A sealing machine draws foil from a roll and winds up the waste. One plate is to carry the whole drive, beside the machine's column.

All positions are from the feed roller's axis, x to the right and y up, seen from the front.

- Column: M6 threads at x = 52.5, y = -12, 90 and 192. One of the column's own screws, at (52.5, 163), must stay within reach. To the right, a shelf begins at x = 75.
- Motor, 2.2 kg, in front: shaft at (-215, 75) with a 34 mm boss, and four M5 screws on a 94 mm circle round (-215, 90).
- Take-up housing: a 32 mm spigot at (-63, 174), with four M4 screws on a 50 mm circle.
- Feed roller frame, in front: M6 threads at (-67, -13) and (-67, 17). Its 10 mm shaft passes through to the back.
- One belt behind links the three shafts and needs a movable idler on its upper left run.
- A sheet cover closes over the belt.
- 12 a year.

Three shafts on one belt keep their distances best in one flat plate, so I rout it from 10 mm 6061 tooling plate, 327 x 230 mm, and cut the shafts' bores in the same job.

Three counterbored M6 screws hold it along its right edge. The motor hangs 267 mm from them: 22 N x 0.267 m = 5.9 N m, which is under 30 N on screws 204 mm apart. The plate carries this on edge, where it is stiffest.

The take-up housing gets a 32 mm bore with a lead-in, because its spigot sets the shaft's position. The motor's boss and the feed shaft pass through plain clearance holes of 35 and 15 mm. A 12 mm hole keeps the column's screw within reach. The 6.6 mm hole at (33, 24) has no mate and can be left out.

The idler's screw slides in a slanted slot, 6.6 mm wide with 32 mm of travel, which tensions the belt. M3 threads in the top and left edges take the cover, so its screws stay off the plate's faces.

CAD program (OpenSCAD, mm):

```openscad
// Foil plate, seen from the front: x and y from its lower left corner, with the feed roller's axis at (265, 25), and z from its back face.

$fn = 96;
eps = 0.01;

CLEAR_6 = 6.6;  // ISO 273 clearance hole
COUNTERBORE_6 = [11, 6.5];  // for ISO 4762 heads
LEAD_IN = 0.5;
WIDTH = 1350;
DECK = 650;
DIAL_X = WIDTH / 2;
COLUMN_W = 320;
COLUMN_T = 15;
SIDE_X = (COLUMN_W - COLUMN_T) / 2;
COLUMN_SCREWS = [50, 165, 280, 388];
FOIL_X = 205;
FOIL_Z = 850;
FOIL_L = 327;
FOIL_H = 230;
PLATE_T = 10;
FOIL_SCREW_X = DIAL_X - SIDE_X - FOIL_X;
FOIL_SCREWS = [13, 115, 217];
GEARHEAD_BOLT_R = 47;
GEARHEAD_AT = [50, 115];
MOTOR_SHAFT_AT = [50, 100];
TAKE_UP_AT = [202, 199];
FEED_AT = [265, 25];
IDLER_AT = [114, 174];
IDLER_SLANT = -60;
IDLER_TRAVEL = 32;
IDLER_SET = 7;
HOUSING_BOLT_R = 25;
HOUSING_SPIGOT = 32;
FEED_FIXINGS = [[198, 12], [198, 42]];
FOIL_COVER_TOP = [102, 272];
FOIL_COVER_SIDE = [23, 191];

t = PLATE_T;

function polar(radius, angle, centre = [0, 0]) =
    centre + radius * [cos(angle), sin(angle)];

function circle_of(radius, count, start = 0, centre = [0, 0]) =
    [for (k = [0 : count - 1]) polar(radius, start + k * 360 / count, centre)];

GEARHEAD_BOLTS = circle_of(GEARHEAD_BOLT_R, 4, 45, GEARHEAD_AT);

// A rectangle with round corners, from its lower left corner.
module slab(length, width, radius, height) {
    linear_extrude(height)
        offset(r = radius) offset(delta = -radius)
            square([length, width]);
}

// Holes through the plate.
module holes(d, points) {
    for (p = points)
        translate([p[0], p[1], -eps])
            cylinder(d = d, h = t + 2 * eps);
}

// Screw holes with their heads sunk into the front face.
module counterbored(clear, head, points) {
    holes(clear, points);
    for (p = points)
        translate([p[0], p[1], t - head[1]])
            cylinder(d = head[0], h = head[1] + eps);
}

// Fitting bores, with a lead-in.
module seats(d, points) {
    holes(d, points);
    for (p = points)
        translate([p[0], p[1], t - 2 * LEAD_IN])
            cylinder(r1 = d / 2 - LEAD_IN, r2 = d / 2 + LEAD_IN + eps, h = 2 * LEAD_IN + eps);
}

// A slot through the plate, its length measured between the end centres.
module slot(length, width, at, angle) {
    translate([at[0], at[1], -eps])
        rotate([0, 0, angle])
            linear_extrude(t + 2 * eps)
                hull()
                    for (x = [-length / 2, length / 2])
                        translate([x, 0]) circle(d = width);
}

difference() {
    slab(FOIL_L, FOIL_H, 2, t);
    counterbored(CLEAR_6, COUNTERBORE_6, [for (y = FOIL_SCREWS) [FOIL_SCREW_X, y]]);
    holes(12, [[FOIL_SCREW_X, DECK + COLUMN_SCREWS[3] - FOIL_Z]]);
    holes(15, [FEED_AT]);
    holes(35, [MOTOR_SHAFT_AT]);
    holes(5, GEARHEAD_BOLTS);
    seats(HOUSING_SPIGOT, [TAKE_UP_AT]);
    holes(4, circle_of(HOUSING_BOLT_R, 4, 0, TAKE_UP_AT));
    holes(CLEAR_6, concat(FEED_FIXINGS, [[298, 49]]));
    slot(IDLER_TRAVEL, CLEAR_6, polar(IDLER_TRAVEL / 2 - IDLER_SET, IDLER_SLANT, IDLER_AT), IDLER_SLANT);

    // Cover screws, in the top and left edges.
    for (x = FOIL_COVER_TOP)
        translate([x, FOIL_H + eps, t / 2])
            rotate([90, 0, 0]) cylinder(d = 3, h = 8 + eps);
    for (y = FOIL_COVER_SIDE)
        translate([-eps, y, t / 2])
            rotate([0, 90, 0]) cylinder(d = 3, h = 8 + eps);
}
```
